Surgeons aim an operating light by a removable handle, which is steam sterilised at 134 °C between operations; design that handle. It slides up over a steel post, 30.6 mm across at the top, tapering by 0.6 degrees a side over 70 mm, and stops against a flat face 94 mm across, which is not sterile. Depths are from that face. A round-nosed spring pin, 7.9 mm across, stands out of the post 27 mm down, to 19 mm from the axis, and can be pushed in by 4.5 mm. It must catch the handle every time, and a gloved fingertip must find and press it. On the opposite side the post, which is hollow there with a 22 mm bore, has a slot 3 mm wide right through its wall, open at its lower end and closed 39.5 mm down. The hand pushes with up to 55 N. 1,000 a year.

Repeated steam at 134 °C rules out most cheap plastics. PPSU stands it, and moulds in one piece with an even 3 mm wall. The bore has the post's 0.6 degree taper, which is also the mould's draft, with 0.2 mm of play a side.

The body is 37 mm across and 111 mm long, so a whole hand fits below the flange. The 86 mm flange keeps the glove off the unsterile face. The bore's mouth is flared with a 12 mm radius, and this flare pushes the pin in as the grip slides up.

An 8.2 mm hole, drilled after moulding, takes the pin. A dish around it, 12.4 mm along the grip and 10.8 mm round it, guides the fingertip.

The pin stays on the lamp and isn't sterile, and it stands 0.8 mm out of the hole, just where the glove closes. So a silicone sleeve, bonded to the grip, covers the hole and can't be left off. It is 0.5 mm thick, is moulded 34 mm inside, and reaches from 12 to 42 mm down, 8.8 mm past the dish at each end. It is pulled on after drilling, with a stretch of about 7%, and glued with silicone adhesive over a primer. The dish stays free of glue, so steam reaches the sleeve's back through the hole. The pin lifts the sleeve by 0.8 mm, and the fingertip feels the pin and presses it through the sleeve. Silicone stands the steam, but the bond must still be tested over repeated cycles. A torn or loose sleeve can bare the pin, so a grip with one must not be used.

The hole must meet the pin, so a rib inside the grip runs in the post's slot. It is 2.6 mm wide at its foot, and its draft thins it to 1.2 mm at its top, 42 mm down. In the slot it has at least 0.6 mm of play a side, and the pin's round nose draws the hole into line. Turned the wrong way, the rib meets the post's end 28 mm short of home, before the bore touches the pin.

CAD program (FreeCAD, mm):

```python
"""Sterile grip, with its sleeve bonded on."""

import FreeCAD as App
import Part
from FreeCAD import Vector
from math import radians, sin, tan

GRIP_D, GRIP_L, GRIP_FLANGE_D, GRIP_FLARE = 37, 111, 86, 12
GRIP_WALL = 3
DRAFT = 0.6
LATCH_Z = -27
LATCH_D = 8
GRIP_DISH = 13
RIB_W = 2.6
RIB_R = (12, 16)
RIB_TOP = -42
GRIP_SLEEVE_T, GRIP_SLEEVE_SINK, GRIP_SLEEVE_Z = 0.5, 0.05, (-42, -12)  # sunk a little into the grip, to join it

GRIP_BORE = GRIP_D - 2 * GRIP_WALL


def taper(d, z):
    """The radius at z of the grip's draft."""
    return d / 2 + z * tan(radians(DRAFT))


def wall(line, t):
    """The half section of the grip's shell: t outside a line of corners (radius, z, fillet)."""
    side = t * tan(radians((90 - DRAFT) / 2))  # the drafted wall, measured along its corners
    rim, mouth, foot, centre = line
    corners = [
        *line,
        (0, centre[1] - t, 0),
        (foot[0] + side, foot[1] - t, foot[2] + t),
        (mouth[0] + side, mouth[1] - t, mouth[2] - t),
        (rim[0], rim[1] - t, 0),
    ]
    points = [Vector(r, 0, z) for r, z, _ in corners]
    spans = []  # where each corner's fillet starts, its middle and its end
    for i, (_, _, radius) in enumerate(corners):
        point = points[i]
        if radius:
            back = (points[i - 1] - point).normalize()
            ahead = (points[(i + 1) % len(points)] - point).normalize()
            half = back.getAngle(ahead) / 2
            reach = radius / tan(half)
            middle = point + (back + ahead).normalize() * (radius / sin(half) - radius)
            spans.append((point + back * reach, middle, point + ahead * reach))
        else:
            spans.append((point, None, point))
    edges = []
    for i, (start, middle, end) in enumerate(spans):
        edges.append(Part.LineSegment(spans[i - 1][2], start).toShape())
        if middle is not None:
            edges.append(Part.Arc(start, middle, end).toShape())
    return Part.Face(Part.Wire(edges))


GRIP_LINE = [
    (GRIP_FLANGE_D / 2, 0, 0),
    (GRIP_BORE / 2, 0, GRIP_FLARE),
    (taper(GRIP_BORE, GRIP_WALL - GRIP_L), GRIP_WALL - GRIP_L, 4),
    (0, GRIP_WALL - GRIP_L, 0),
]


def grip_blank():
    """Turned the wrong way, its rib meets the post's end before its mouth reaches the lock pin."""
    foot = GRIP_WALL - GRIP_L - 0.5
    height = RIB_TOP - foot
    x, y = (RIB_R[1] - RIB_R[0]) / 2, RIB_W / 2
    draw = height * tan(radians(DRAFT))
    # a wedge narrows along its own y, so it is stood up
    rib = Part.makeWedge(-x, 0, -y, draw - y, draw - x, x, height, y, y - draw, x - draw)
    rib.rotate(Vector(0, 0, 0), Vector(1, 0, 0), 90)
    rib.translate(Vector(-sum(RIB_R) / 2, 0, foot))
    shell = wall(GRIP_LINE, GRIP_WALL).revolve(Vector(0, 0, 0), Vector(0, 0, 1), 360)
    return shell.fuse(rib)


def grip_sleeve():
    """Silicone, over the latch hole: it keeps the unsterile pin off the glove. Drawn as it lies before the pin lifts it."""
    low, high = GRIP_SLEEVE_Z
    inside = GRIP_D - 2 * GRIP_SLEEVE_SINK
    outside = inside + 2 * GRIP_SLEEVE_T
    outer, inner = [
        Part.makeCone(taper(d, low), taper(d, high), high - low, Vector(0, 0, low))
        for d in (outside, inside)
    ]
    return outer.cut(inner)


latch = Vector(GRIP_D / 2, 0, LATCH_Z)
inward = Vector(-1, 0, 0)
hole = Part.makeCylinder((LATCH_D + 0.2) / 2, 5, latch, inward)
dish = Part.makeCone(GRIP_DISH / 2, 0, GRIP_DISH / 2, latch, inward)  # dished for a fingertip

result = (
    grip_blank()
    .cut(hole.fuse(dish))
    .fuse(grip_sleeve())  # bonded on after drilling, so it closes the hole from outside
    .removeSplitter()
)
Part.show(result)
```
